An 80 mm fan blows upward out of the top of a robot's head, where visitors can touch it. Design its guard. One piece is needed.

- A 12 mm test finger must not pass over the blades.
- The fan has a 76 mm bore and a fixed hub 30 mm across. The blades should stay visible, as they are part of the show.
- At least half of the bore should stay open.
- It lies on a flat panel and is held by the fan's own M3 screws, on a 71.5 mm square round the fan's axis.
- Two 9 mm washers lie on the panel, centred 48 mm in front of and behind the axis.
- Load: a pressing finger.

Blades that must be seen but not touched call for a clear plate with narrow slots. It is 2 mm clear acrylic, laser cut, 84 mm square; its edge at 42 mm stays inside the washers, which begin at 43.5.

The slots are 8 mm wide, well under the 12 mm finger. They run in three rings at radii of 12, 23 and 34 mm, four to a ring. The outer ring ends at 38 mm, exactly at the fan's bore. The 10 mm hole in the middle lies over the fixed hub.

Rings stand 3 mm apart, and the bars between slots are about 3 to 4 mm wide. All the bars lie on the diagonals, so they line up as four spokes that run straight to the screws and carry a finger's push there.

The openings add up to some 3,050 mm², which is 67% of the 76 mm bore.

CAD program (build123d, mm):

```python
"""Crown guard."""

import math
from build123d import *

SHEET = 2
M3_HOLE = 3.4
FAN = 80
FAN_PITCH = 71.5
FAN_HOLES = [(x * FAN_PITCH / 2, y * FAN_PITCH / 2) for x in (-1, 1) for y in (-1, 1)]
CROWN_SLOTS, CROWN_SLOT_W, CROWN_EYE = [(12, 36), (23, 62), (34, 70)], 8, 10  # radius and sweep; narrower than a finger
CUT = Mode.SUBTRACT


def holes(points, d):
    with Locations(*points):
        Circle(d / 2, mode=CUT)


def arc_slot(centre, radius, start, sweep, width):
    ends = [(centre[0] + radius * math.cos(math.radians(a)), centre[1] + radius * math.sin(math.radians(a))) for a in (start, start + sweep / 2, start + sweep)]
    SlotArc(Edge.make_three_point_arc(*ends), width, mode=CUT)


with BuildPart() as guard:
    with BuildSketch():
        RectangleRounded(FAN + 4, FAN + 4, 6)
        holes(FAN_HOLES, M3_HOLE)
        holes([(0, 0)], CROWN_EYE)
        for radius, sweep in CROWN_SLOTS:
            for middle in (0, 90, 180, 270):
                arc_slot((0, 0), radius, middle - sweep / 2, sweep, CROWN_SLOT_W)
    extrude(amount=SHEET)

result = guard.part
```
